This link runs behind a robot's lower arm and keeps the elbow level. From its lower pin, x runs to the upper pin at 1,150 mm, y to the rear and z across. Each pin, 55 mm thick, turns in a neighbour's eye 160 mm wide, centred on z 0, and needs 70 mm bores on both sides of it. Two gas springs push with 15 kN each on a 40 mm cross shaft at x 490, y 135, beyond faces 316 mm apart. The link leans from 46 degrees back to 95 forward. A fixed round housing of 194 mm radius must stay clear; with the link upright, its centre lies 430 mm in front of the lower pin and 230 below. Three cable clamps go on the rear, at x 280, 640 and 900. So does a bracket for the user's own lines, on a pad at y 196 with two M8 threads at x 327 and 363, z 68. The elbow drive pulls and pushes with 106 kN. Make 300 a year.

The fixed housing decides the shape. At 95 degrees of lean its centre lies 448 mm along the link and 192 mm in front of the pin line, so its rim crosses that line. A straight link would hit it. I bow the link backward until its front edge is about 40 mm behind the line there, which leaves some 35 mm.

The bow costs strength: 106 kN acts about 133 mm off the section's middle, a moment of 14 kN m. A U-section, 180 mm wide with 22 mm back and sides, answers it. I estimate 120 MPa at the front edges, where ductile iron endures about 200; a load test should confirm it.

Sand casting suits the curve. The channel is open to the front, so its core is easy to hold and to clean out. Both ends are forks with 170 mm slots. The cross shaft passes through the open channel, and a boss on each side grips it over 45 mm. Cast ears carry the clamps.

CAD program (build123d, mm):

```python
"""Rear link."""

import functools
import math
from collections import namedtuple
from build123d import *

LOWER_ARM = 1150
DRAFT = math.tan(math.radians(1.5))
STOCK = 3  # on machined faces of castings
LEAD = 1  # lead-in chamfer
PRINT = 50  # core prints beyond a casting
TIGHT = 0.04  # off the seat of a pressed ring or shaft
Ring = namedtuple("Ring", "count circle screw start")
Pivot = namedtuple("Pivot", "journal root seat width cup cone depth core track seal eye gap flange rim reach bolts screw bolt tail cap")
BIG = Pivot(55, 2, 100, 35, 27, 35, 47, 86, 70, 10, 160, 5, 110, 14, 36, Ring(4, 90, 8, 45), 20, 16, 52, 10)
FORK_CAP, CAP_FLOAT = 76, 1  # a fork pin's cap, and its room in the cheek's recess
FORK_R = 73
FORK_HALF = 130
CROTCH, DEEP_CROTCH = 115, 145
HIGH_TRUNNION = (490, 135)
TRUNNION, TRUNNION_R, TRUNNION_HALF, TRUNNION_LAND = 40, 45, 158, 45
REAR_ROWS = [(0, -64, 64, -124, 124, 16), (192, -12, 128, -110, 110, 18), (383, 34, 176, -92, 92, 20), (575, 48, 180, -90, 90, 20),
             (767, 36, 160, -91, 91, 20), (958, -6, 116, -110, 110, 18), (LOWER_ARM, -64, 64, -124, 124, 16)]
REAR_WALL, REAR_RIB, RIB_HIGH = 20, 300, 88
CHANNEL = (555, -990, 1148, 68)  # centre and radius of its floor, half its width
WING_PAD, WING_SCREWS = (310, 380, 196, 90), [(327, 68), (363, 68)]  # a bracket for the user's own lines: its pad's ends, face and side
Clamp = namedtuple("Clamp", "name bore long high wide screws screw grams")  # DIN 3015-1, group 3
ARM_CLAMP = Clamp("Arm clamp", 22, 50, 36, 30, 33, 40, 40)
EAR = 9  # half the thickness of a cast ear
REAR_CLAMPS = [(280, 205, EAR, 1, 15), (640, 214, EAR, 1, -5), (900, 168, EAR, 1, -10)]
LOW = (Align.CENTER, Align.CENTER, Align.MIN)
ORIGIN = [(0, 0)]


def polar(r, angle, at=(0, 0)):
    return (at[0] + r * math.cos(math.radians(angle)), at[1] + r * math.sin(math.radians(angle)))


def around(ring, at=(0, 0)):
    return [polar(ring.circle / 2, ring.start + 360 * k / ring.count, at) for k in range(ring.count)]


def oblong(x0, x1, y0, y1, r):
    return [(x1 - r, y0 + r, r), (x1 - r, y1 - r, r), (x0 + r, y1 - r, r), (x0 + r, y0 + r, r)]


def belt(circles, z=0, inset=0):
    """The outline of a belt laid anticlockwise round circles (x, y, r); a negative r is a hollow."""
    circles = [(x, y, r - inset) for x, y, r in circles]
    pairs = list(zip(circles, circles[1:] + circles[:1]))
    leaves = [math.degrees(math.atan2(b[1] - a[1], b[0] - a[0]) - math.acos((a[2] - b[2]) / math.dist(a[:2], b[:2]))) for a, b in pairs]
    edges = []
    for k, (a, b) in enumerate(pairs):
        wrap = (leaves[k] - leaves[k - 1]) % 360 - 360 * (a[2] < 0)
        edges.append(Edge.make_three_point_arc(*[(*polar(a[2], leaves[k] - wrap * t, a), z) for t in (1, 0.5, 0)]))
        edges.append(Edge.make_line((*polar(a[2], leaves[k], a), z), (*polar(b[2], leaves[k], b), z)))
    return Wire(edges)


def slab(circles, z0, z1, parting, low=0, high=0):
    """A cast body from z0 to z1, drafted away from the parting; low and high round its two rims."""
    levels = [z0, parting, z1] if z0 < parting < z1 else [z0, z1]
    with BuildPart() as body:
        add(Solid.make_loft([belt(circles, z, abs(z - parting) * DRAFT) for z in levels], ruled=True))
        for end, r in ((0, low), (-1, high)):
            if r:
                fillet(body.edges().group_by(Axis.Z)[end], r)
    return body.part


def boss(at, r, z0, z1, parting, low=0, high=0):
    """A round cast body, drafted and rounded like a slab."""
    levels = [z0, parting, z1] if z0 < parting < z1 else [z0, z1]
    with BuildPart() as body:
        with BuildSketch(Plane.XZ) as half:
            Polygon((0, z0), *[(r - abs(z - parting) * DRAFT, z) for z in levels], (0, z1), align=None)
            for end, edge in ((0, low), (-1, high)):
                if edge:
                    fillet(half.vertices().group_by(Axis.Y)[end].sort_by(Axis.X)[-1], edge)
        revolve(axis=Axis.Z)
    return Pos(*at[:2]) * Rot(0, 0, 200) * body.part


def beam(rows, parting, wall=0):
    """A cast beam lofted through rounded sections; with a wall, the room inside it."""
    with BuildPart() as body:
        for x, y0, y1, z0, z1, r, *bevel in rows:
            y0, y1, z0, z1 = y0 + wall, y1 - wall, z0 + wall, z1 - wall
            under, over = (parting - z0) * DRAFT * 1.3, (z1 - parting) * DRAFT * 1.3
            right = [(y1 - over, z1), (y0 + over, z1)]
            if bevel:
                wide, deep = (size - wall / 3 for size in bevel)
                right = [(y1 - over, z1 - deep), (y1 - wide, z1), (y0 + wide, z1), (y0 + over, z1 - deep)]
            with BuildSketch(Plane.YZ.offset(x)) as section:
                Polygon((y0, parting), (y0 + under, z0), (y1 - under, z0), (y1, parting), *right, align=None)
                fillet([v for v in section.vertices() if abs(v.Y - parting) > 1], max(r - wall, 8))
        loft()
    return body.part


def turned(*profile, mode=Mode.ADD):
    """Revolves a closed profile of (diameter, z) about Z."""
    with BuildSketch(Plane.XZ) as half:
        Polygon(*[(d / 2, z) for d, z in profile], align=None)
    revolve(half.sketch, axis=Axis.Z, mode=mode)


def rounds(points, d, z0, z1, on=Plane.XY, mode=Mode.ADD):
    with Locations(*[on.location * Pos(x, y, min(z0, z1)) for x, y in points]):
        Cylinder(d / 2, abs(z1 - z0), align=LOW, mode=mode)


def holes(points, d, z0, z1, on=Plane.XY):
    rounds(points, d, z0, z1, on, Mode.SUBTRACT)


def block(x0, x1, y0, y1, z0, z1, mode=Mode.ADD):
    with Locations(((x0 + x1) / 2, (y0 + y1) / 2, (z0 + z1) / 2)):
        Box(abs(x1 - x0), abs(y1 - y0), abs(z1 - z0), mode=mode)


def bore(points, d, mouth, floor, on=Plane.XY):
    """A bore with a lead-in at its mouth."""
    out = math.copysign(LEAD, mouth - floor)
    with BuildPart() as cutter:
        turned((0, floor), (d, floor), (d, mouth - out), (d + 3 * LEAD, mouth + out / 2), (0, mouth + out / 2))
    add([on.location * Pos(*at) * cutter.part for at in points], mode=Mode.SUBTRACT)


def thread_depth(screw):
    return 2 * screw + 4


def pin_seat(at, pivot, near, face, end):
    """Recess, bore and tapped holes for a flanged pin."""
    seat = near + pivot.reach
    bore([at], pivot.flange + 2, face, seat)
    bore([at], pivot.track, seat, end)
    holes(around(pivot.bolts, at), pivot.bolts.screw, seat, seat - thread_depth(pivot.bolts.screw))


def clamp_screws(spot, clamp=ARM_CLAMP):
    return [polar(clamp.screws / 2, spot[4] + turn, spot) for turn in (-90, 90)]


def clamp_holes(spots, clamp=ARM_CLAMP, deep=2 * EAR):
    for spot in spots:
        holes(clamp_screws(spot, clamp), 6, spot[2], spot[2] - spot[3] * deep)


def clamp_ear(spot, root, clamp=ARM_CLAMP):
    """A cast ear for a cable clamp; root is the direction in which the casting lies."""
    middle = spot[2] - spot[3] * EAR
    circles = [(*spot[:2], clamp.long / 2 + 6), (*polar(clamp.long / 2 + 4, root, spot), clamp.long / 2 + 2)]
    return slab(circles, middle - EAR, middle + EAR, middle, 2, 2)


def trunnion_core(at):
    land, end = TRUNNION_HALF - TRUNNION_LAND, TRUNNION_HALF + PRINT
    with BuildPart() as core:
        add(boss(at, TRUNNION / 2, -end, end, 0))
        add(boss(at, TRUNNION / 2 + 5, -land, land, 0))
    return core.part


def trunnion_bores(at):
    for side in (-1, 1):
        holes([at], 2 * TRUNNION_R + 16, side * TRUNNION_HALF, side * (TRUNNION_HALF + STOCK))
        bore([at], TRUNNION - TIGHT, side * TRUNNION_HALF, side * (TRUNNION_HALF - TRUNNION_LAND - 1))


def fork_core(at, middle, parting, crotch=CROTCH):
    gap, end = BIG.eye / 2 + BIG.gap, FORK_HALF + PRINT
    with BuildPart() as core:
        add(boss(at, crotch, middle - gap, middle + gap, parting, 10, 10))
        add(boss(at, BIG.track / 2 - 1, middle - end, middle + end, parting))
    return core.part


CAP_RECESS = (FORK_CAP + 2 * CAP_FLOAT, BIG.cap + CAP_FLOAT)


def fork_bores(at, middle):
    face, (recess, deep) = middle - FORK_HALF, CAP_RECESS
    pin_seat(at, BIG, middle + BIG.eye / 2, middle + FORK_HALF, middle)
    bore([at], recess, face, face + deep)
    bore([at], BIG.track, face + deep, middle)


WING_FACE = Plane((0, WING_PAD[2], 0), x_dir=(1, 0, 0), z_dir=(0, -1, -DRAFT))


@functools.cache
def rear_link_skin():
    with BuildPart() as skin:
        add(beam(REAR_ROWS, 0))
        add([*(boss((x, 0), FORK_R + 2, -FORK_HALF, FORK_HALF, 0, 5, 5) for x in (0, LOWER_ARM)),
             boss(HIGH_TRUNNION, TRUNNION_R + 7, -TRUNNION_HALF - STOCK, TRUNNION_HALF + STOCK, 0, 8, 8),
             slab(oblong(*WING_PAD[:2], WING_PAD[2] - 70, WING_PAD[2], 8), -EAR, WING_PAD[3], 0, 3, 3),
             *(clamp_ear(spot, spot[4] - 90) for spot in REAR_CLAMPS)])
    return skin.part


def rear_link_prints():
    with BuildPart() as channel:
        add(boss(CHANNEL, CHANNEL[2], -CHANNEL[3], CHANNEL[3], 0, 12, 12))
        add(slab(oblong(50, LOWER_ARM - 60, -95, 300, 10), -100, 100, 0), mode=Mode.INTERSECT)
    return [channel.part, fork_core((0, 0), 0, 0), fork_core((LOWER_ARM, 0), 0, 0, DEEP_CROTCH), trunnion_core(HIGH_TRUNNION)]


@functools.cache
def rear_link_core():
    channel, *others = rear_link_prints()
    with BuildPart() as ribs:
        rounds(ORIGIN, 2 * (CROTCH + REAR_WALL), -200, 200)
        rounds([(LOWER_ARM, 0)], 2 * (DEEP_CROTCH + REAR_WALL), -200, 200)
        block(REAR_RIB - 8, REAR_RIB + 8, -100, 300, -200, 200)
        holes([CHANNEL[:2]], 2 * (CHANNEL[2] - RIB_HIGH), -200, 200)
    with BuildPart() as core:
        add(channel)
        add(ribs.part, mode=Mode.SUBTRACT)
        add(others)
    return core.part


with BuildPart() as link:
    add(rear_link_skin())
    add(rear_link_core(), mode=Mode.SUBTRACT)
    for x in (0, LOWER_ARM):
        fork_bores((x, 0), 0)
    trunnion_bores(HIGH_TRUNNION)
    clamp_holes(REAR_CLAMPS)
    holes(WING_SCREWS, 8, -1, thread_depth(8), WING_FACE)

result = link.part
```
